When our well pump stops, a non-return valve keeps the delivery pipe full. You design its seat, which is fixed in the iron pump head from below. Zero is the head's lower face, with heights upward.

- Head: M50 × 1.5 thread, full from 1.2 to 10 mm; conical shoulder from 48 mm diameter at 13 mm to 44 mm at 16.5 mm; then a 44 mm bore. A 39 × 3 mm O-ring seals in that bore.
- Poppet: its floor has a conical edge, 27.6 mm across at 21.8 mm and 30.2 mm at 24 mm. A 4 mm O-ring lies above it. Guide wings, 27 mm across, hang 10 mm below.
- Guide cage: pressed on from above, 38 mm bore, between 20.7 and 28 mm.
- Below: bearing spokes up to −3 mm, and a 27 mm hub up to 6.5 mm.

Flow is 30 l/min. Surges reach 12 bar and the test is 14 bar, from above. 20,000 a year.

Back pressure tries to push the seat out of the head. At 14 bar over the 44 mm bore that is 1.4 × 1,521 = 2.1 kN. The thread takes it into the iron at about 2,130 / (π × 48.4 × 7.8 × 0.5) = 3.6 MPa in shear, which moulded glass-filled polypropylene can carry. The thread comes straight from the mould.

The seat screws in until its cone meets the head's shoulder, which fixes its height. Above that, a 39.2 mm neck squeezes the O-ring by 20% in the bore.

The throat is 27.6 mm, 0.3 mm a side round the wings, and 30 l/min passes at about 0.9 m/s. Its mouth opens to 34.8 mm at the same slope as the poppet's edge. The plastic floor lands there, and the soft ring only has to seal.

Below, the inside widens to about 43 mm so that water can pass the bearing hub. Six ribs there give a tool its grip. A plain 2 mm collar below the thread takes the gate, so its scar cannot jam in the head.

The model, in CadQuery:

```python
"""Valve seat. Screwed into the head by its ribs, so that the head takes the back pressure; its neck carries the O-ring and the guide.
The gate's scar lies on a plain collar that stays outside the head."""

import math

import cadquery as cq

CORNER = 1  # radius of the inside corners
DRAFT = 0.75
RIBS = 6
VALVE_M = 50
VALVE_THREAD = 9
VALVE_COLLAR = 2
VALVE_BORE_R = 22
SHOULDER_Z = (13, 16.5)
VALVE_SEAT_H = 28
THROAT_R = 13.8
SEAT_CONE = (3.6, 6.2)
SEAT_NECK_R = 19.6
GUIDE_R = 19
GUIDE_GRIP = 7.3
THROAT_FLARE = 1.3

r, h, crest, (low, high), neck = THROAT_R, VALVE_SEAT_H, VALVE_M / 2, SHOULDER_Z, SEAT_NECK_R
points = [(crest - 3.45, -VALVE_COLLAR), (crest, -VALVE_COLLAR), (crest, VALVE_THREAD), (crest - 0.95, VALVE_THREAD + 1),
          (crest - 1, low), (VALVE_BORE_R, high), (neck, high), (neck - 0.05, h - GUIDE_GRIP), (GUIDE_R, h - GUIDE_GRIP),
          (GUIDE_R - 0.07, h), (r + SEAT_CONE[0], h), (r, h - SEAT_CONE[1]), (r + THROAT_FLARE, high),
          (crest - 3.6, VALVE_THREAD + 1)]
half = (
    cq.Sketch()
    .polygon(points + points[:1])
    .vertices(cq.selectors.NearestToPointSelector((neck, high, 0)))
    .fillet(CORNER)
    .reset()
    .vertices(cq.selectors.NearestToPointSelector((crest - 3.6, VALVE_THREAD + 1, 0)))
    .fillet(2 * CORNER)
    .reset()
)
seat = cq.Workplane("XZ").placeSketch(half).revolve(360, (0, 0, 0), (0, 1, 0))

rib_h = low + 2 + VALVE_COLLAR
inset = rib_h * math.tan(math.radians(DRAFT))
rib = (
    cq.Workplane("XY", origin=(crest - 5, 0, low + 2))
    .rect(5, 2.4)
    .workplane(offset=-rib_h)
    .rect(5 - 2 * inset, 2.4 - 2 * inset)
    .loft()
)
for i in range(RIBS):
    seat = seat.union(rib.rotate((0, 0, 0), (0, 0, 1), i * 360 / RIBS))

# the roots of the ribs, below the throat; the ribs' own upright corners are longer and stay sharp
result = (
    seat.edges()
    .filter(lambda e: e.geomType() not in ("LINE", "CIRCLE") and 0 < e.Center().z < high and e.Length() < low)
    .fillet(CORNER)
)
```
